After a motor's coils are wound, each slot still has an open mouth toward the rotor, and two coils of different phases face each other across a bare gap. One piece should close the first and fill the second. It is pushed in from the core's end.

Radii from the shaft's axis, on the slot's centreline:
- mouth 3 mm wide at 41; behind it the steel shoes slope back to 42.7, where the slot is 11.5 wide;
- 0.25 film covers the shoes and the slot's back, leaving free depth to 55.6;
- coils start at 44 and leave 2.3 mm between them;
- core 66 long, film 71 long.

The rotor spins at radius 38.6. Phases see a 200 V class drive, at up to 125 °C. Varnish fixes the piece afterwards. Quantity: 240,000 a year.

The two tasks give a T section: a head behind the shoes and a blade between the coils. It is moulded in PBT-GF30, gated at one end so that the fibres lie along its length and it can be pushed without buckling.

The head is 6.4 wide, more than twice the 3 mm mouth, so it cannot fall toward the rotor. Its underside follows the slope of the lined shoes, and its back lies at 42.9, clear of the coils at 44.

The blade is 1.6 thick in a gap of 2.3, which leaves 0.35 each side for uneven wire. It reaches radius 55.2, 0.4 short of the film, so the phases are parted over the coils' full depth. One degree of draft thins it toward the tip.

The head is 70 long and passes the steel by 2 mm at each end. The blade's ends slope back to 64 at its outer edge, to find their way in.

The model, in OpenSCAD:

```openscad
// Slot wedge. Its head shuts the slot's mouth, its blade parts the two coils. Z is the radius, X lies along the core.

$fn = 96;

DRAFT = 1;
TEETH = 12;
TOOTH_W = 11;
SHOE_BACK = 42.7;
SHOE_TIP = 41;
SLOT_MOUTH = 3;
LINER_T = 0.25;
WEDGE_W = 6.4;
WEDGE_BACK = 42.9;
WEDGE_T = 1.6;
WEDGE_TIP = 55.2;
WEDGE_L = 70;
WEDGE_NOSE = 3;

HALF_SLOT = 180 / TEETH;

// A point on the tooth's flank, in the frame of the slot that lies along +X.
function on_tooth(along, across) = [
    along * cos(HALF_SLOT) + across * sin(HALF_SLOT),
    along * sin(HALF_SLOT) - across * cos(HALF_SLOT)
];

// Where the lined back of a shoe lies, at that distance from the slot's middle.
function wedge_seat(across) =
    let (
        shoe = on_tooth(SHOE_BACK, TOOTH_W / 2),
        rise = (shoe[0] - SHOE_TIP) / (shoe[1] - SLOT_MOUTH / 2)
    )
    SHOE_TIP + rise * (across - SLOT_MOUTH / 2) + LINER_T * sqrt(1 + rise * rise);

head = WEDGE_W / 2;
blade = WEDGE_T / 2;
parting = wedge_seat(WEDGE_W / 2);

half = [
    [SLOT_MOUTH / 2, wedge_seat(SLOT_MOUTH / 2)],
    [head, parting],
    [head - 0.05, WEDGE_BACK],
    [blade, WEDGE_BACK],
    [blade - tan(DRAFT) * (WEDGE_TIP - WEDGE_BACK), WEDGE_TIP]
];
nose = [
    [WEDGE_L / 2 - 1.5, SHOE_TIP],
    [WEDGE_L / 2, parting],
    [WEDGE_L / 2, WEDGE_BACK],
    [WEDGE_L / 2 - WEDGE_NOSE, WEDGE_TIP]
];

module symmetric(points) {
    polygon(concat(points, [for (i = [len(points) - 1 : -1 : 0]) [-points[i][0], points[i][1]]]));
}

module section() {
    // Rounds the inner corners between head and blade.
    offset(r = -0.4) offset(delta = 0.4) symmetric(half);
}

module wedge() {
    intersection() {
        rotate([90, 0, 90])
            linear_extrude(height = WEDGE_L, center = true)
                section();
        rotate([90, 0, 0])
            linear_extrude(height = 2 * WEDGE_W, center = true)
                symmetric(nose);
    }
}

wedge();
```
